Right or left hand of a gamepad-like control panel on a teaching robot: this half has four push buttons. It lies on a circuit board.

Datum: the middle of the board's four posts; x toward the user, y to this side.
- M3 screws at x ±24, y 37.
- Switches 6 × 6 mm, turned by 45°, centred at (−6.5, 46), (10.5, 46), (2, 37.5) and (2, 54.5), with solder joints round them. Round caps, 6 mm across, end 11 mm above the board.
- A card socket, 11.6 × 58 mm, is centred on (13.8, 0). The card lies flat ahead of it and is 52 mm wide.
- Solder tips, 0.8 mm thick and 1 mm high, at (25.5, 7.8) and (25.5, 23.4).
- The other half meets this one at y 0.
- The board ends at x 39. Fingers hold the panel beyond that, with about 10 N.
- Room: x −35 to 65, y up to 80.

Colour goes right through. 2,000 a year.

The panel is both a cover and a handle. I laser-cut it from 3 mm white acrylic: no paint and no tool.

The handle runs on past the board to x 56. A hand's 10 N at its end acts 17 mm from the board's edge: 170 N mm on a section at least 30 mm wide, or 3.8 MPa, when it pushes down. When it pulls up, the board gives no support and the panel bends at its screw, 32 mm away: 320 N mm, or 7.1 MPa on the same width. Acrylic breaks at about 70 MPa. The board therefore needn't reach into the grip. Large radii make the outline comfortable.

The switches' windows are 8.6 mm squares, which leave 1.3 mm for solder all round. They are turned by 45° like the switches. Neighbouring windows then face each other across 3.4 mm webs; set square to the panel, their rounded corners would leave only 0.7 mm between them.

The inner edge stays at y 28.5, so the card lies in an open bay. A cut-out passes the socket with 1 mm to spare, and a strip behind it runs to y 0.2, which leaves a 0.4 mm seam with the other half. Two 1.5 mm holes clear the solder tips, so the panel lies flat.

The part in FreeCAD (millimetres):

```python
"""Button grip."""

import math

import FreeCAD as App
import Part
from FreeCAD import Vector

SHEET = 3
M3_HOLE = 3.2
PAD_PITCH = (48, 74)
PAD_POSTS = [(sx * PAD_PITCH[0] / 2, sy * PAD_PITCH[1] / 2) for sx in (-1, 1) for sy in (-1, 1)]
PAD_FRONT, PAD_REAR, PAD_BAY, PAD_SEAM = -30.5, 28.5, 28.5, 0.2
PAD_SHOULDER = [(PAD_FRONT, 40.5, 10), (-5, 63.5, 12)]  # corners are x, y, radius
PAD_CROTCH = (PAD_REAR, 29.5, 4)
PAD_HANDLE = [(24, 63.5, 28), (48, 75.5, 12), (58.5, 59, 13), (42.5, 34.5, 30)]
SOCKET_X, SOCKET = 13.8, (11.6, 58, 11)
CONTROL_X, CONTROL_Y = 2, 46
BUTTON_PITCH = 8.5
BUTTON_WINDOW = 8.6
BUTTONS = [(CONTROL_X + dx * BUTTON_PITCH, CONTROL_Y + dy * BUTTON_PITCH) for dx, dy in ((-1, 0), (0, 1), (1, 0), (0, -1))]
RELIEF_D = 1.5
CELL_PITCH = 15.6
CELL_YS = [(k - 1.5) * CELL_PITCH for k in range(4)]
HOLDER_PINS = [(25.5, y) for y in CELL_YS[2:]]


def rounded(corners):
    """A polygon through (x, y, radius) corners."""
    points = [Vector(x, y, 0) for x, y, _ in corners]
    bends = []  # start, middle and end of the arc at each corner
    for i, (x, y, radius) in enumerate(corners):
        point = points[i]
        if not radius:
            bends.append((point, point, point))
            continue
        back = (points[i - 1] - point).normalize()
        ahead = (points[(i + 1) % len(points)] - point).normalize()
        half = back.getAngle(ahead) / 2
        reach = radius / math.tan(half)
        middle = point + (back + ahead).normalize() * (radius / math.sin(half) - radius)
        bends.append((point + back * reach, middle, point + ahead * reach))
    edges = []
    for i, (start, middle, end) in enumerate(bends):
        edges.append(Part.LineSegment(bends[i - 1][2], start).toShape())
        if corners[i][2]:
            edges.append(Part.Arc(start, middle, end).toShape())
    return Part.Face(Part.Wire(edges))


def grip(side):
    """Half of the gamepad's face, on the +y or -y side, with the bay for the card."""
    notch = (SOCKET_X - SOCKET[0] / 2 - 1, SOCKET_X + SOCKET[0] / 2 + 1, SOCKET[1] / 2 + 1)
    corners = [(PAD_FRONT, PAD_BAY, 0.5), *PAD_SHOULDER, *PAD_HANDLE, PAD_CROTCH, (PAD_REAR, PAD_SEAM, 0), (notch[1], PAD_SEAM, 0),
               (notch[1], notch[2], 0.5), (notch[0], notch[2], 0.5), (notch[0], PAD_BAY, 0.5)]
    plate = rounded([(x, side * y, r) for x, y, r in corners]).extrude(Vector(0, 0, SHEET))
    posts = [Part.makeCylinder(M3_HOLE / 2, SHEET, Vector(x, y, 0)) for x, y in PAD_POSTS if y * side > 0]
    return plate.cut(posts)


cuts = []
reach = BUTTON_WINDOW / math.sqrt(2)  # the square windows stand on a corner
for x, y in BUTTONS:
    window = rounded([(x + reach, y, 1), (x, y + reach, 1), (x - reach, y, 1), (x, y - reach, 1)])
    cuts.append(window.extrude(Vector(0, 0, SHEET)))
for x, y in HOLDER_PINS:  # room for the cell holder's soldered pins
    cuts.append(Part.makeCylinder(RELIEF_D / 2, SHEET, Vector(x, y, 0)))

result = grip(1).cut(cuts)
Part.show(result)
```
